This piece is the operator's right-hand upright in the frame of a hanging vacuum lifter. It hangs the lower pad bar from the top bar, and the lifter stands on its lower end when set down. It can't stand alone, so it has to lean on something.

Heights count from the lower bar's axis. The top bar's underside is at +505 mm. Both bars are 50 mm deep, and the lower one butts against the upright's inner side. The lower pads' soft lips reach down to -152.5 mm and must not touch the floor. A plastic plug with a 4 mm head closes the lower end.

On the front, on the centre line, M6 screws hold hose clips at +34 and +404 mm and an equipment plate at +164 and +264 mm. The plate reaches 172 mm inward and carries a filter and a pendant holder.

The lower pad on this side brings 745 N, acting 95 mm inward of the upright's axis and, at the pad's lips, 75 mm behind it. Indoor use; 60 a year.

Rectangular S355 tube, 75 x 50 x 3 mm, does this job with one saw cut at each end. The 50 mm depth keeps it flush with both bars, and the 75 mm face gives the equipment plate a broad seat before it reaches inward.

The pad's load gives 745 N x 95 mm = 71 N m sideways and 745 N x 75 mm = 56 N m from front to back. On about 14 and 11 cm³ that is 5 MPa each, 10 MPa together at a corner, so a 3 mm wall is ample.

The tube is 658 mm long. Its lower end comes to -153 mm, and with the plug's 4 mm head the foot stands 4.5 mm below the pad lips. The lips lie 50 mm behind the foot, so they touch the floor once the lifter leans about 5° toward its pads. Set down, it must lean toward the operator's side, which lifts them.

The four M6 points are 9 mm holes, countersunk to 12 mm for blind rivet nuts, because the inside can't be reached once the frame is welded. Their flush heads let the plate and clips lie flat. Two 6 mm vent holes are drilled in the same face. All holes are on one side, so one drilling jig covers them before welding and coating.

The part in CadQuery (millimetres):

```python
"""Right upright, drawn with x across, y up from its lower end and z toward the operator; the lower bar's axis is at y = 153.
The heights named _Z count from a level 290 mm under that axis."""

import cadquery as cq

PAD_PITCH = 530
LOW_Z = 290
TOP_Z = LOW_Z + PAD_PITCH
RIVET_HOLE, RIVET_SINK = 9, 12  # for countersunk blind rivet nuts M6
TUBE, TUBE_R = 50, 6
UPRIGHT_W = 75
UPRIGHT_WALL = 3
FOOT_Z = 137
VENT_D, VENT_Z = 6, (252, 768)
CLIP_Z = (324, 694)  # hose clips on both uprights
RIGHT_PLATE_Z = (454, 554)


def rounded_bar(width, height, radius, length):
    return cq.Workplane("XZ").rect(width, height).extrude(-length).edges("|Y").fillet(radius)


def tube_section(width, height, wall, radius, length):
    """A length of rectangular tube, running up y."""
    bore = rounded_bar(width - 2 * wall, height - 2 * wall, radius - wall, length)
    return rounded_bar(width, height, radius, length).cut(bore)


UPRIGHT_L = TOP_Z - TUBE / 2 - FOOT_Z
UPRIGHT_HOLES = [(0, z - FOOT_Z) for z in VENT_Z]


def upright_seats(plate_screws):
    return [(0, z - FOOT_Z) for z in (*CLIP_Z, *plate_screws)]


plate_screws = RIGHT_PLATE_Z

tube = tube_section(UPRIGHT_W, TUBE, UPRIGHT_WALL, TUBE_R, UPRIGHT_L)

result = (
    tube.copyWorkplane(cq.Workplane("XY", origin=(0, 0, TUBE / 2)))
    .pushPoints(UPRIGHT_HOLES)
    .hole(VENT_D, UPRIGHT_WALL + 1)
    .copyWorkplane(cq.Workplane("XY", origin=(0, 0, TUBE / 2)))
    .pushPoints(upright_seats(plate_screws))
    .cskHole(RIVET_HOLE, RIVET_SINK, 90, UPRIGHT_WALL + 1)
)
```
